- Job: cover the back and palm of a right hand, size 8, in a glove that makes the digits hard to close.
- Datum: the wrist seam is height 0. Widths count from the thumb seam toward the little finger.
- Wrist: a rib-knit cuff joins at height 0, on an oval about 77 × 40 mm.
- Fingers: four finger panels join at height 55 mm, where the hand is about 84 × 28 mm. They meet each other at widths 21.8, 46.5 and 69.8 mm.
- Thumb: its panel joins along the thumb seam, from about height 6 to 47 mm.
- Motion: the thumb's root joint, 4 mm above the wrist seam, turns 75° inside the part.
- Load: a strap sewn over the back anchors up to 100 N and takes it round the wrist. This part only keeps the strap in place.
- Thumb cord: a tack of waxed thread turns it on the back, at width 6 mm and height 26 mm, and bears 17 N in a fist. The tack is stitched to this part, from there down to about height 9 mm, and to the thumb's panel.
- Dry rooms, several wearers a day. Cuff and panels are sewn on edge to edge.
- 10 a year, in a workshop without a glove knitting machine.

The thumb turns 75° inside this part, so the cloth must stretch, and it must also hold a shape that narrows from 40 mm deep at the wrist to 28 mm at the knuckles. Stretch nylon knit, 0.8 mm thick and heat-set over a former, does both without darts.

I make back and palm as one closed tube. It is a single flat piece of knit, wrapped round the hand and closed on the thumb's side, where the thumb's opening leaves only two short flatlock seams, at heights 0 to 6 mm and 47 to 55 mm. Two flat halves would need a seam down the little finger's edge of the hand, where it rubs on a table.

The tube has three openings: wrist, knuckles and thumb. Each is trimmed along a straight line on the former, so the edges repeat from glove to glove and meet their neighbours edge to edge for a flatlock seam. The wrist and knuckle cuts are parallel, 55 mm apart.

There is no reinforcement under the strap, because the strap carries its pull round the wrist and the knit only locates it. The thumb cord's tack does pull on the knit, so its end is stitched down over some 15 mm, in line with the pull, to share the 17 N among several stitches.

The part in FreeCAD (millimetres):

```python
"""Glove body. The wrist seam lies at Z = 87 and the thumb seam at X = -95.3; the fingers point toward +Z, and the back of the hand faces -Y."""

import math

import FreeCAD as App
import Part
from FreeCAD import Vector

KNIT = 0.8
BACK = -16  # back of the hand
OVAL = (3.4, 2.6)  # fullness of wrist and forearm, back and palm
FORK = [  # where the thumb branches off: its own section, and the palm's
    [(-66, 143.5, 4, 4), (-62.5, 143.5, -4.7, 13), (-55, 145.5, -8.3, 14.5), (-48.5, 150, -6.5, 12.5), (-45, 157.5, 4.5, 4.5)],
    [(-39.5, 160.5, 3, 3), (-36, 154.5, -10.7, 11.5), (-27.5, 153.5, -14, 12), (-19, 152, -15.4, 12), (-11, 151, -15.8, 12), (-4, 150, BACK, 12), (3, 148.5, BACK, 12),
     (9, 147, -15.7, 12), (15, 145, -15, 12), (21, 142.5, -14, 12), (27, 139, -12.3, 12), (32, 135.5, -9.8, 11.5), (36.5, 132, -5.8, 8.8), (38.7, 130, 1.8, 1.8)]]
KNUCKLE_ROW = [(-36.6, 173, 1, 1), (-33.6, 171.5, -7.7, 8.7), (-26, 172, -12.2, 11.3), (-17, 173, -12.8, 11), (-7.5, 173.5, -13, 11), (0.5, 173, -13, 11.4), (7.5, 170, -13, 11.2),
               (13.5, 166.5, -12.8, 11.3), (19.5, 162, -12.5, 11.3), (25, 157, -11.6, 11.3), (29.5, 152.5, -10.6, 11.3), (34, 147.5, -9.2, 11), (38.7, 142.5, -5.6, 8), (41, 140.5, 1.7, 1.7)]
WEBS = [  # where the fingers branch off: a section for each, with a web between neighbours
    [(-35.3, 185.5, 1, 1), (-32.2, 185.5, -6.2, 7.8), (-24.5, 187, -9.5, 10.9), (-16.3, 188, -7.7, 8.8), (-13.5, 193.5, 2, 2)],
    [(-5.8, 198, 2, 2), (-4.5, 191, -7.7, 8.8), (3.8, 190.5, -9.7, 10.9), (9.8, 187.5, -8.3, 9.2), (14.3, 192.5, 2.5, 2.5)],
    [(17.5, 187, 2.5, 2.5), (17.7, 181.5, -7.8, 9.2), (24, 176.5, -9.5, 10.9), (29.3, 171.5, -7.5, 9.1), (33.7, 174, 2.5, 2.5)],
    [(34, 166.8, 2.5, 2.5), (32.3, 162, -6.8, 8.8), (36.3, 155.3, -8.2, 10.6), (41.3, 150, -5, 7.8), (43.3, 147.8, 1.6, 1.6)]]
HAND_ROWS = [(-65.3, 133, 36, 120, BACK, 20, 0.3), (-59.7, 123, 32.5, 111.5, BACK, 23, 0.62), (-51.7, 113, 27.5, 104, BACK, 24, 0.85),
             (-42.5, 102.5, 24.5, 97, BACK, 24, 1), (-38.2, 91, 22.8, 89, BACK, 24, 1)]
SEAM_LEAN, CUFF_SEAM, KNUCKLE_SEAM = 20, 87, 142
SIDE_SEAMS = (-114.3, -95.3, -73.5, -48.8, -25.5, -8)
CUFF_ROWS = [(-37.4, 84, 22.3, 84, -16.1, 24.1, 1), (-40.4, 80.7, 23.6, 80.7, -17.6, 25.1, 1), (-41.2, 76, 24.3, 76, -19.1, 25.5, 1), (-39.5, 67, 23.5, 67, -20.1, 25.1, 1),
             (-37.8, 56, 24.3, 56, -20.1, 24.8, 1), (-37.6, 45, 25.8, 45, -19.8, 25.4, 1), (-37.8, 34, 27.2, 34, -19.8, 26.6, 1), (-38, 23, 28.6, 23, -19.8, 27.8, 1)]
LONG_FINGER = (10, 10.5, -1)
DIGITS = {  # guide, lean, pitch, girth, seam
    "thumb": ((-56, 5, 155.3), -19, 18, 10.5, -1),
    "index": ((-24.5, 2, 195), -2, *LONG_FINGER),
    "middle": ((6, 2, 199.5), 11.5, *LONG_FINGER),
    "ring": ((28, 2, 184.5), 24, *LONG_FINGER),
    "little": ((42.5, 2, 161), 54, 5, 9.5, -2.5),
}
MDF = 6
FAR = 400


def guide_place(guide, lean, pitch):
    return App.Placement(Vector(*guide), App.Rotation(Vector(0, 1, 0), lean) * App.Rotation(Vector(1, 0, 0), -pitch))


def around(stations):
    return [(x, back, z) for x, z, back, _ in stations] + [(x, palm, z) for x, z, _, palm in stations[-2:0:-1]]


def circle(place, height, radius):
    turns = [math.radians(45 * k) for k in range(8)]
    return [tuple(place.multVec(Vector(-radius * math.cos(turn), -radius * math.sin(turn), height))) for turn in turns]


def tube(rings):
    return [(a[k - 1], a[k], b[k], b[k - 1]) for a, b in zip(rings, rings[1:]) for k in range(len(a))]


def cap(ring, rise):
    """The quads that close a tube's far end, with a crown that rises so far."""
    half = len(ring) // 2
    backs, palms = ring[1:half], ring[:half:-1]
    spine = [ring[0], *(tuple((Vector(*a) + Vector(*b)) / 2 + rise) for a, b in zip(backs[1:-1], palms[1:-1])), ring[half]]
    return [(near[k], near[k + 1], far[k + 1], far[k]) for near, far in ((backs, spine), (spine, palms)) for k in range(half - 2)]


def floor(ring):
    return [quad[::-1] for quad in cap(ring, Vector(0, 0, -MDF))]


def forked(sections):
    """For branches side by side: the ring of their trunk, and the quads of the webs between them."""
    trunk = around([sections[0][0], *(station for section in sections for station in section[1:-1]), sections[-1][-1]])
    rings, webs = [around(section) for section in sections], []
    for a, b in zip(rings, rings[1:]):
        back, edge, palm = a[len(a) // 2 - 1:][:3]
        webs += [(back, b[1], b[0], edge), (edge, b[0], b[-1], palm)]
    return trunk, webs


def laid(row):
    """The fork's section, blended toward an oval and stretched over a row."""
    x0, z0, x1, z1, back, palm, turned = row
    fork, ring = forked(FORK)[0], []
    (left, _, low), (right, _, high), y0, y1 = fork[0], fork[len(fork) // 2], min(y for _, y, _ in fork), max(y for _, y, _ in fork)
    for k, (x, y, z) in enumerate(fork):
        turn = 2 * math.pi * k / len(fork)
        fullness, share = OVAL[turn > math.pi], (x - left) / (right - left)
        reach = (abs(math.cos(turn)) ** fullness + abs(math.sin(turn)) ** fullness) ** (-1 / fullness)
        across = (1 - turned) * share + turned * (1 - reach * math.cos(turn)) / 2
        depth = (1 - turned) * (y - y0) / (y1 - y0) + turned * (1 - reach * math.sin(turn)) / 2
        ring.append((x0 + across * (x1 - x0), back + depth * (palm - back), z0 + across * (z1 - z0) + (1 - turned) * (z - low - share * (high - low))))
    return ring


def bezier_face(rows):
    surface = Part.BezierSurface()
    surface.increase(3, 3)
    for v, row in enumerate(rows, 1):
        for u, pole in enumerate(row, 1):
            surface.setPole(u, v, pole)
    return surface.toShape()


def smooth(quads, grow=0):
    """The solid whose skin flows through the marks of a closed cage, so much further out (in, if negative): one cubic patch for each quad."""
    fans = {}
    for quad in quads:
        for k in range(4):
            fans.setdefault(quad[k], []).append(quad[k:] + quad[:k])

    def mean(points):
        return sum(points, Vector()) / len(points)

    def inner(a, b, c, d):
        return (poles[a] * len(fans[a]) + (poles[b] + poles[d]) * 2 + poles[c]) / (len(fans[a]) + 5)

    def at(a, toward=None):
        return mean([inner(*quad) for quad in fans[a] if toward in (None, quad[1], quad[3])])

    def through(marks, loose=()):
        nonlocal poles
        poles = marks
        for _ in range(3):
            poles = {a: poles[a] if a in loose else poles[a] + marks[a] - at(a) for a in fans}
        return poles

    webs = {a for quad in quads if sum(len(fans[b]) > 4 for b in quad) > 1 for a in quad}  # these marks only draw the skin toward them
    poles = skin = through({a: Vector(*a) for a in fans}, webs)
    normals = through({a: mean([(at(a, b) - at(a)).cross(at(a, d) - at(a)) for _, b, _, d in fan]).normalize() for a, fan in fans.items()})
    poles = {a: skin[a] + normals[a] * grow for a in fans}
    shell = Part.makeCompound([bezier_face([[at(a), at(a, b), at(b, a), at(b)], [at(a, d), inner(a, b, c, d), inner(b, c, d, a), at(b, c)],
                                            [at(d, a), inner(d, a, b, c), inner(c, d, a, b), at(c, b)], [at(d), at(d, c), at(c, d), at(c)]]) for a, b, c, d in quads])
    shell.sewShape()
    return Part.makeSolid(shell.Shells[0])


def wrist_cage(rows):
    """From the last of the rows up to the thumb's fork."""
    rings = [*map(laid, (HAND_ROWS + rows)[::-1]), forked(FORK)[0]]
    return floor(rings[0]) + tube(rings)


def hand_cage():
    """From the fork over the knuckles and webs, to a stub of each digit that fits inside its sleeve."""
    quads = forked(FORK)[1] + tube([around(FORK[1]), around(KNUCKLE_ROW), forked(WEBS)[0]]) + forked(WEBS)[1]
    for (guide, lean, pitch, girth, seam), section in zip(DIGITS.values(), [FORK[0], *WEBS]):
        place = guide_place(guide, lean, pitch)
        rings = [around(section), *(circle(place, seam + k * MDF, girth - KNIT) for k in range(4))]
        quads += tube(rings) + cap(rings[-1], place.Rotation.multVec(Vector(0, 0, MDF)))
    return quads


def glove_form(grow=0):
    """All that the outside of cuff and hand holds; with -KNIT, the room inside."""
    return smooth(wrist_cage(CUFF_ROWS) + hand_cage(), grow)


def trim_box(left, right, low, high):
    return Part.makeBox(right - left, FAR / 2, high - low, Vector(left, -FAR / 4, low))


def panel(form, trim):
    return form(0).common(trim_box(*trim)).cut(form(-KNIT))


def seam_form(grow):
    """The glove in the frame of its seams."""
    return glove_form(grow).rotated(Vector(0, 0, 0), Vector(0, 1, 0), -SEAM_LEAN)


def body_cut():
    """Back and palm, from the cuff to the knuckles."""
    return seam_form, (SIDE_SEAMS[1], FAR / 4, CUFF_SEAM, KNUCKLE_SEAM)


result = panel(*body_cut())
Part.show(result)
```
